Two of these lift the hands of a typing toy in turn, one on each end of a shaft that makes 200 rpm; the yearly need is 100,000. Each raises a steel wire, 1.5 mm thick, that lies on it by its own weight and swings about a pivot 25.5 mm from the shaft's axis. The wire should swing about 18°, and its centre line may come no nearer to that axis than 4 mm. It runs 1.2 mm beyond the inner end of the cam's seat. The shaft is 2 mm thick; over its last 3 mm it has a flat 0.5 mm from the axis, on the same side at both ends, which ends in a shoulder. The load is about 0.1 N, or some 20 N if someone presses a hand down. Dry rooms.

Only gravity keeps the wire on the cam, so the lift must have no sudden steps. A plain disc set off centre gives a smooth, nearly sinusoidal swing. With a diameter of 15 mm and a throw of 3.8 mm, the wire's line lies 4.45 to 12.05 mm from the axis. On a pivot distance of 25.5 mm that is 10° to 28°, or 18° of swing. At least 2.7 mm of wall is left round the bore, and 2.55 mm at the mouth of its lead-in.

Acetal runs quietly on steel, and moulding gives the flatted bore without further work. The bore is 0.06 mm smaller than the shaft and has a lead-in, so the cam is pressed on, stops at the shoulder and can't turn.

The throw runs parallel to the flat. Turned end for end, the same piece therefore points the opposite way on the other end of the shaft, and one mould serves both hands. The disc is 3 mm wide, which puts the wire near its middle. The parting line lies at one edge, clear of the wire.

CAD program (CadQuery, mm):

```python
"""Arm cam. Its throw is on +x, parallel to the flat, so that the one on the shaft's other end stands opposed."""

import math

import cadquery as cq

LEAD_IN = 0.25
SHAFT_D = 2.0
FLAT, GRIP = 0.5, 0.06  # the shaft's flat is this far from the axis, and its shoulder stops the cam; interference of the bore, on the diameter
CAM_D = 15
CAM_THROW = 3.8
CAM_W = 3


def section(workplane, grow=0.0):
    r = (SHAFT_D - GRIP) / 2 + grow
    y = FLAT - GRIP / 2 + grow
    x = math.sqrt(r**2 - y**2)
    return workplane.moveTo(-x, y).threePointArc((0, -r), (x, y)).close()


def flat_bore(length):
    """From its mouth on z = 0, with the flat on +y."""
    bore = section(cq.Workplane("XY")).extrude(length)
    mouth = section(cq.Workplane("XY"), LEAD_IN * math.tan(math.radians(35)))
    mouth = section(mouth.workplane(offset=LEAD_IN)).loft(ruled=True)
    return bore.union(mouth)


cam = (
    cq.Workplane("XY")
    .center(CAM_THROW, 0)
    .circle(CAM_D / 2)
    .extrude(CAM_W)
    .cut(flat_bore(CAM_W))
)

result = cam
```
